Design the piece that joins the right ankle of a walking exoskeleton to its sole plate; 100 a year, indoor use.

Datum: the ankle axis, x forward, z up, y inward from the leg's mid-plane.

- Ankle block: 21.6 mm thick about the mid-plane, swings 10° each way.
- Three pins cross the ankle and need firm seats on the inner side: 10 mm at (0, 0), 8 mm at (-22.9, 16.1), 6 mm at (22, -62).
- A 7 mm outer plate, its inner face at y = -11, holds their other ends. It has M4 clearance holes at (-61, -66), (-30, -75), (10, -75) and (-51.5, -14).
- Spring strut: 30 mm across, narrowing to 21 mm at its foot, from (22, -62) toward (50, 46). It pushes with 1.56 kN.
- Sole plate: top at z = -80, M5 clearance holes at x = -46, -12 and 28, y = 0.
- A 36 × 28 mm amplifier board, centred at (-24, -46), has M3 holes at (-10, -56) and (-10, -36). Its leads come from behind.

The ankle block, strut and board must all go in from the outside, so I leave that side open for the plate and mill the bracket from 7075 as a tub.

The inner wall runs from y = 11 to 18. The block has 0.2 mm on each side, and each pin gets a 7 mm press seat. Half the strut's force on its pin is 780 / (6 × 7) = 19 MPa.

The strut is wider than the 22 mm gap. A recess 4.3 mm deep in the wall clears it by 0.3 mm and leaves 2.7 mm of metal. The recess ends above the strut's foot, where the strut is narrow, so the 6 mm pin keeps the full wall.

The floor is 10 mm thick and takes three M5 threads from below and two of the M4 threads from the side. A post at the rear carries the other two. A 22 mm high opening through the post lets both leads in, and two 4 mm bosses hold the board off the wall.

CAD program (CadQuery, mm):

```python
"""Foot bracket right."""

import math
import cadquery as cq

ANKLE_Z = 93
M4_PITCH = 0.7
LEAD_IN = 0.3
HINGE_PIN = 10
FORK_Y = 11
CHEEK_OUT = 18
STRUT_FOOT = (22, -62)
STRUT_D = 30
STOP_R, STOP_ANGLE, STOP_D = 28, 145, 8  # the pin that ends the ankle's travel
TREAD_T = 5
SOLE_T = 8
SOLE_Z = TREAD_T + SOLE_T - ANKLE_Z
SOLE_SCREWS, CHEEK_SCREWS = (-46, -12, 28), [(-61, -66), (-30, -75), (10, -75), (-51.5, -14)]
AMPLIFIER_AT = (-24, -46)


def polar(r, degrees):
    return r * math.cos(math.radians(degrees)), r * math.sin(math.radians(degrees))


def prism(corners, low, high):
    """A polygon of corners (x, z) or (x, z, radius), from low to high along y."""
    solid = (
        cq.Workplane("XZ", origin=(0, high, 0))
        .polyline([c[:2] for c in corners])
        .close()
        .extrude(high - low)
    )
    for x, z, *radius in corners:
        if radius:
            corner = cq.selectors.NearestToPointSelector((x, (low + high) / 2, z))
            solid = solid.edges("|Y").edges(corner).fillet(radius[0])
    return solid


def cutter(point, y, profile):
    """A turned cutter at (x, z), going along +y from y; its profile is (radius, depth)."""
    return (
        cq.Workplane("XY", origin=(point[0], y, point[1]))
        .polyline(profile)
        .close()
        .revolve(360, (0, 0, 0), (0, 1, 0))
    )


def reamed(point, d, depth):
    r = d / 2
    return cutter(point, FORK_Y, [(0, 0), (r + LEAD_IN, 0), (r, LEAD_IN), (r, depth), (0, depth)])


def tapped_blind(point, m, pitch, depth):
    r, core, deep = m / 2, m - pitch, depth + 3 * pitch
    return cutter(point, -FORK_Y, [(0, 0), (r, 0), (r, depth), (core / 2, depth), (core / 2, deep), (0, deep + 0.3 * core)])


FOOT_SIDE = [(-66, SOLE_Z), (36, SOLE_Z), (36, -40, 20), (20, 26, 14), (-38, 32, 12), (-66, -34, 20)]
FOOT_ROOM = [(-56, SOLE_Z + 10, 5.5), (60, SOLE_Z + 10), (60, 50), (-70, 50), (-70, -4), (-46, -4, 2), (-46, -20, 4), (-56, -30, 6)]
FOOT_PINS = [((0, 0), HINGE_PIN), (polar(STOP_R, STOP_ANGLE), STOP_D), (STRUT_FOOT, 6)]
AMPLIFIER_SCREWS = [(AMPLIFIER_AT[0] + x, AMPLIFIER_AT[1] + z) for x, z in [(14, -10), (14, 10)]]
AMPLIFIER_Y = 7
STRUT_ROOM, STRUT_Y = [(10, -53, 5), (60, -62), (60, 30), (23, 30)], STRUT_D / 2 + 0.3


def make_foot_bracket_right():
    """The ankle's fork, with room for the strut and the amplifier."""
    piece = prism(FOOT_SIDE, -FORK_Y, CHEEK_OUT).cut(prism(FOOT_ROOM, -FORK_Y, FORK_Y))

    # the way in for both leads
    z0, z1 = AMPLIFIER_AT[1] - 11, AMPLIFIER_AT[1] + 11
    piece = piece.cut(prism([(-70, z0), (-50, z0), (-50, z1), (-70, z1)], -FORK_Y, AMPLIFIER_Y))

    piece = piece.cut(prism(STRUT_ROOM, FORK_Y, STRUT_Y))

    # amplifier posts and their M3 holes
    piece = piece.union(
        cq.Workplane("XZ", origin=(0, FORK_Y, 0))
        .pushPoints(AMPLIFIER_SCREWS)
        .circle(7 / 2)
        .extrude(FORK_Y - AMPLIFIER_Y)
    )
    piece = piece.cut(
        cq.Workplane("XZ", origin=(0, CHEEK_OUT, 0))
        .pushPoints(AMPLIFIER_SCREWS)
        .circle(3 / 2)
        .extrude(CHEEK_OUT - AMPLIFIER_Y)
    )

    for point, d in FOOT_PINS:
        piece = piece.cut(reamed(point, d - 0.02, CHEEK_OUT - FORK_Y))
    for point in CHEEK_SCREWS:
        piece = piece.cut(tapped_blind(point, 4, M4_PITCH, 10.5))

    # M5 holes for the sole
    return piece.cut(
        cq.Workplane("XY", origin=(0, 0, SOLE_Z))
        .pushPoints([(x, 0) for x in SOLE_SCREWS])
        .circle(5 / 2)
        .extrude(10)
    )


result = make_foot_bracket_right()
```
